Seven joint drives in each robot arm need their circuit board closed off at the back, so 350 a year. Datum is the end of the drive's collar and its axis: Ø76 outside, Ø72 inside, with two 27 mm wide windows at +x and −x for side sockets, whose latches must stay in reach. Four standoffs with M2.5 threads end level with the collar, on Ø64 at 45°. Past that plane stand three Ø8 capacitors, by 2.2 mm, at (18, 13), (−18, 13) and (18, −13), and a bus plug 18 mm wide at y = −18.5, by 4.8 mm, with its cable turning to the axis equally high. A status lamp at y = 21 must be visible. The next link passes 19 mm behind. Rooms are dry.

The plug sets the height: 4.8 mm of it needs a room 5 mm deep, and with a 1.5 mm skin the cover is 6.5 mm thick. The capacitors get pockets of Ø10, 3.2 deep, which leaves 1 mm above them. Only the middle band, 40 mm wide, has the full height; the flanks slope down by 3.8 mm.

I mill it from 6061. It passes the board's warmth on, and slots 3 mm deep along two edges add surface.

A 1 mm lip fits the collar's bore with 0.05 mm all round, and is left out at the two windows. Openings give access to the side latches and to the back of the plug, which comes out only with the cover off, and a 9 × 2 mm slot shows the lamp. They are open, which dry rooms allow. The M2.5 heads sit in notches on 2 mm of metal.

CAD program (build123d, mm):

```python
"""Rear cover. z = 0 on the collar; its back looks to -z."""

import math
from build123d import *

CLEAR = {2: 2.4, 2.5: 2.9, 3: 3.4, 4: 4.5, 5: 5.5, 6: 6.6, 8: 9}


def polar(r, angle):
    return r * math.cos(math.radians(angle)), r * math.sin(math.radians(angle))


def circle_of(r, angles):
    return [polar(r, a) for a in angles]


COLLAR_R = 38
COLLAR_WALL = 2
WINDOW_W = 27
POSTS = circle_of(32, range(45, 360, 90))
COVER_H, COVER_BEVEL, COVER_SEAT, COVER_SKIN = 6.5, 5, 2, 1.5
COVER_BAND, COVER_FALL, COVER_SLOPE = 40, 3.8, 30
COVER_ROOM = (25, 38)  # radius and width
CANS, CAN_ROOM = [(-18, 13), (18, 13), (-18, -13)], (10, 3.2)  # the board's three 8 x 10.2 capacitors, as seen from behind, so with x mirrored; diameter and depth of their pockets in the cover
FIN_COUNT, FIN_PITCH, FIN_SLOT, FIN_FROM, FIN_DEEP = 11, 3.4, 1.5, 29, 3
PANEL_W, PANEL_Y, PANEL_GROOVE = 28, (-14.5, 12), (1.5, 0.6)
HATCH_R, LAMP_Y, LAMP_L, LAMP_W = 21.5, 21, 9, 2
LATCH_FROM, LATCH_R, LATCH_CORNER, COVER_NOTCH_W = 26.5, 35.5, 2.5, 7  # the windows over the side sockets follow the rim; the screws' seats are open to it


def outline(points, plane=Plane.XY):
    """A face through (u, v) corners. A third number rounds that corner, or bevels it if negative."""
    with BuildSketch(plane) as sketch:
        with BuildLine():
            Polyline(*[p[:2] for p in points], close=True)
        make_face()
        for u, v, size in (p for p in points if len(p) == 3):
            corner = sketch.vertices().sort_by_distance((u, v, 0))[0]
            fillet(corner, size) if size > 0 else chamfer(corner, -size)
    return sketch.sketch


def section(points):
    """The half section of a round piece through (r, z) corners."""
    return outline(points, Plane.XZ)


def down(z):
    """A plane at height z that looks up: cuts from the cover's back go up into the metal."""
    return Plane.XY.offset(z)


def drill(plane, points, d, start, end):
    """Round holes at points of a plane, between two heights above it."""
    with Locations(*[plane.location * Pos(*p, (start + end) / 2) for p in points]):
        Cylinder(d / 2, abs(end - start), mode=Mode.SUBTRACT)


def block(x, y, z, mode=Mode.ADD):
    """A box between pairs of coordinates."""
    with Locations((sum(x) / 2, sum(y) / 2, sum(z) / 2)):
        Box(abs(x[1] - x[0]), abs(y[1] - y[0]), abs(z[1] - z[0]), mode=mode)


def both(size):
    return -size / 2, size / 2


XY = Plane.XY
FINS = [(x, math.sqrt(FIN_FROM ** 2 - x ** 2)) for x in (FIN_PITCH * (n - FIN_COUNT // 2) for n in range(FIN_COUNT))]
COVER_LIP_R = COLLAR_R - COLLAR_WALL - 1.2
CAN_POCKETS = [(-x, y) for x, y in CANS]


def cover_room():
    with BuildSketch() as room:
        Circle(COVER_ROOM[0])
        Rectangle(COVER_ROOM[1], 2 * COLLAR_R, mode=Mode.INTERSECT)
        fillet(room.vertices().filter_by(lambda v: abs(v.Y) > 1), 5)
    return room.sketch


def cover_windows():
    """Over the inner plug, the lamp and the two side sockets."""
    with BuildSketch(down(-COVER_H)) as windows:
        Circle(HATCH_R)
        with Locations((0, PANEL_Y[0] + HATCH_R)):
            Rectangle(2 * HATCH_R, 2 * HATCH_R, mode=Mode.SUBTRACT)
        fillet(windows.vertices().filter_by(lambda v: abs(v.X) > 1), 1.1)
        with Locations((0, LAMP_Y)):
            SlotOverall(LAMP_L, LAMP_W)
        with BuildSketch() as latches:
            Circle(LATCH_R)
            Rectangle(2 * COLLAR_R, WINDOW_W, mode=Mode.INTERSECT)
            Rectangle(2 * LATCH_FROM, 2 * COLLAR_R, mode=Mode.SUBTRACT)
            fillet(latches.vertices().filter_by(lambda v: abs(v.Y) > 1), LATCH_CORNER)
    return windows.sketch


def cover_notches():
    with BuildSketch(down(-COVER_H)) as notches:
        for x, y in POSTS:
            SlotCenterPoint((1.2 * x, 1.2 * y), (x, y), COVER_NOTCH_W)
    return notches.sketch


run = COVER_FALL / math.tan(math.radians(COVER_SLOPE))
with BuildPart() as cover:
    revolve(section([(0, 0), (COVER_LIP_R, 0), (COVER_LIP_R, 1), (COLLAR_R - COLLAR_WALL - 0.05, 1), (COLLAR_R - COLLAR_WALL - 0.05, 0), (COLLAR_R, 0),
                     (COLLAR_R, -COVER_H, -COVER_BEVEL), (0, -COVER_H)]), Axis.Z)
    block(both(2 * COLLAR_R), both(WINDOW_W + 2), (0, 1), Mode.SUBTRACT)  # the lip stops at the collar's windows
    for side in (-1, 1):
        extrude(outline([(side * COVER_BAND / 2, -COVER_H), (side * (COVER_BAND / 2 + run), COVER_FALL - COVER_H), (side * COLLAR_R, COVER_FALL - COVER_H),
                         (side * COLLAR_R, -COVER_H)], Plane.XZ), COLLAR_R, both=True, mode=Mode.SUBTRACT)
    extrude(cover_room(), COVER_SKIN - COVER_H, mode=Mode.SUBTRACT)
    drill(XY, CAN_POCKETS, CAN_ROOM[0], 0, -CAN_ROOM[1])
    with BuildSketch(down(-COVER_H)):  # slots between the fins
        with Locations(*[(x, side * (y + 6)) for x, y in FINS for side in (-1, 1)]):
            SlotCenterToCenter(12, FIN_SLOT, rotation=90)
    extrude(amount=FIN_DEEP, mode=Mode.SUBTRACT)
    with BuildSketch(down(-COVER_H)):  # the panel's edges
        with Locations((-PANEL_W / 2, sum(PANEL_Y) / 2), (PANEL_W / 2, sum(PANEL_Y) / 2)):
            SlotCenterToCenter(PANEL_Y[1] - PANEL_Y[0], PANEL_GROOVE[0], rotation=90)
    extrude(amount=PANEL_GROOVE[1], mode=Mode.SUBTRACT)
    extrude(cover_windows(), COVER_H, mode=Mode.SUBTRACT)
    drill(XY, POSTS, CLEAR[2.5], 0, -COVER_H)
    extrude(cover_notches(), COVER_H - COVER_SEAT, mode=Mode.SUBTRACT)

result = cover.part
```
